A pump motor drives its impeller through a closed hull roof by two ring magnets, and this part carries the inner one. Heights are from the motor's face. The shaft is 8 mm across and 20 mm long, with a 2.5 mm cross hole at 11 mm for a spring pin 16 mm long. Heads of the motor's screws reach 10 mm high, and come within 15.5 mm of the axis. The magnet is a ring of 40 x 20 x 5 mm with poles on its face. Its back must lie at 19 mm, which leaves 1 mm to the roof at 25 mm. It turns at 2,500 rpm. The coupling slips at 0.6 N m, and the magnets pull towards the roof with up to 90 N. Dry surroundings; 4,000 a year.

With only 1 mm between magnet and roof, the magnet's height must not depend on how an assembler sets a screw. A cross pin through hub and shaft fixes the height and carries torque and pull together. At 0.6 N m the pin sees 75 N on each side of the 8 mm shaft.

The part is turned from free-cutting steel, since the magnet needs iron behind it. The flange is 40 mm across, like the magnet, and 4 mm thick. A 19.9 mm spigot, 3 mm high, centres the ring for gluing and stays below its face.

The hub is 18 mm across and 8 mm long, with the pin's hole at mid-length. It passes inside the motor's screw heads, and holds the flange 5 mm above them. The 16 mm pin ends inside the hub, so nothing sticks out at 2,500 rpm.

CAD program (CadQuery, mm):

```python
"""Turbine disc. Steel back of the dry ring magnet; a cross pin sets its height on the motor's shaft, and drives it. z = 0 is the end of its hub, 7 mm above the motor's face."""

import cadquery as cq

LEAD_IN = 0.5  # chamfer of turned ends and seats
SHAFT_D = 8
RING_OD = 40
RING_ID = 20
CARRIER_HUB_D = 18
CARRIER_HUB_L = 8
CARRIER_T = 4
CARRIER_L = 15
CROSS_PIN_D = 2.5


def turned(*points):
    """A round body from its half section, given as (radius, height)."""
    return cq.Workplane("XZ").polyline(points).close().revolve(360, (0, 0), (0, 1))


def turbine_disc_profile():
    """Outside of the turbine disc from the end of its hub."""
    hub, rim, spigot, top = CARRIER_HUB_D / 2, RING_OD / 2, RING_ID / 2 - 0.05, CARRIER_HUB_L + CARRIER_T
    return [(hub - LEAD_IN, 0), (hub, LEAD_IN), (hub, CARRIER_HUB_L), (rim, CARRIER_HUB_L), (rim, top), (spigot, top), (spigot, CARRIER_L - LEAD_IN), (spigot - LEAD_IN, CARRIER_L)]


bore = SHAFT_D / 2
disc = turned((bore + LEAD_IN, 0), *turbine_disc_profile(), (bore, CARRIER_L), (bore, LEAD_IN))
cross_pin = (
    cq.Workplane("YZ", origin=(0, 0, CARRIER_HUB_L / 2))
    .circle(CROSS_PIN_D / 2)
    .extrude(CARRIER_HUB_D, both=True)
)

result = disc.cut(cross_pin)
```
